Where a drive shaft enters a robot's wrist, a bevel pinion needs a carrier that can be taken out as a unit with it. Distances run back from the axis of the mating bevel wheel, which itself reaches 25 mm: the pinion's two bearings, 17 × 26 × 5 mm, lie at 29 to 34 and 45 to 50 mm, and a 22 × 32 × 7 mm shaft seal ends at 63. The wrist housing has a 57 mm bore that ends in a face at 51, the floor of a 76.4 mm recess that runs back to 57, with three M3 threads on a 66.5 mm circle; behind it a 76 mm bore in the forearm, from 57 mm on, must be centred on the same axis. The front bearing takes about 0.4 kN at 800 rpm, in grease. Make it for 2,000 wrists a year.

One sleeve holds bearings, seal and both pilots, so every diameter that must share an axis can be turned on one piece. I take 6061-T6 bar: 0.4 kN on a wall of about 15 mm is a light load, and the part rides at the end of the arm.

Outside, 56.96 mm enters the housing's bore from 29 to 51 mm. A 75.96 mm flange follows to 63 mm; its rear half centres the forearm.

Inside, both bearing seats are 25.99 mm, for a light press. A land of 23 mm bore between them, from 34 to 45 mm, gives each outer ring a shoulder and fixes their spacing. The rear seat runs on to 56 mm, where the 32 mm seal seat starts.

Three M3 screws sit in pockets 8 mm deep, so their heads stay below the rear face and 4 mm of flange is clamped.

The model, in CadQuery:

```python
"""Wrist input sleeve."""

import cadquery as cq

SEAT = 0.01  # interference of pressed bearing rings
SLIP = 0.04  # play of pilots
CLEAR = {3: 3.4}
SHAFT_SEAL = (22, 32, 7)
WRIST_PILOT = 76
INPUT_BEARINGS = (29, 45)
INPUT_BORE, INPUT_SEAT = 57, 51
INPUT_END = INPUT_SEAT + 12

edge = 0.5
start, shoulder = INPUT_BEARINGS
seal_floor = INPUT_END - SHAFT_SEAL[2]
sleeve_r = (INPUT_BORE - SLIP) / 2
flange_r = (WRIST_PILOT - SLIP) / 2
bearing_r = (26 - SEAT) / 2
bore_r = 23 / 2
seal_r = SHAFT_SEAL[1] / 2

outside = [
    (sleeve_r - edge, start),
    (sleeve_r, start + edge),
    (sleeve_r, INPUT_SEAT),
    (flange_r - edge, INPUT_SEAT),
    (flange_r, INPUT_SEAT + edge),
    (flange_r, INPUT_END - edge),
    (flange_r - edge, INPUT_END),
]
inside = [
    (bearing_r + edge, start),
    (bearing_r, start + edge),
    (bearing_r, 34),
    (bore_r + edge, 34),
    (bore_r, 34 + edge),
    (bore_r, shoulder - edge),
    (bore_r + edge, shoulder),
    (bearing_r, shoulder),
    (bearing_r, seal_floor - edge),
    (bearing_r + edge, seal_floor),
    (seal_r, seal_floor),
    (seal_r, INPUT_END - edge),
    (seal_r + edge, INPUT_END),
]

piece = (
    cq.Workplane("XZ")
    .polyline(outside + inside[::-1])
    .close()
    .revolve(360, (0, 0), (0, 1))
)

# screw holes with pockets for the screw heads
result = (
    piece.faces(">Z")
    .workplane(origin=(0, 0, INPUT_END))
    .polarArray(66.5 / 2, 90, 360, 3)
    .cboreHole(CLEAR[3], 6.5, 8)
)
```
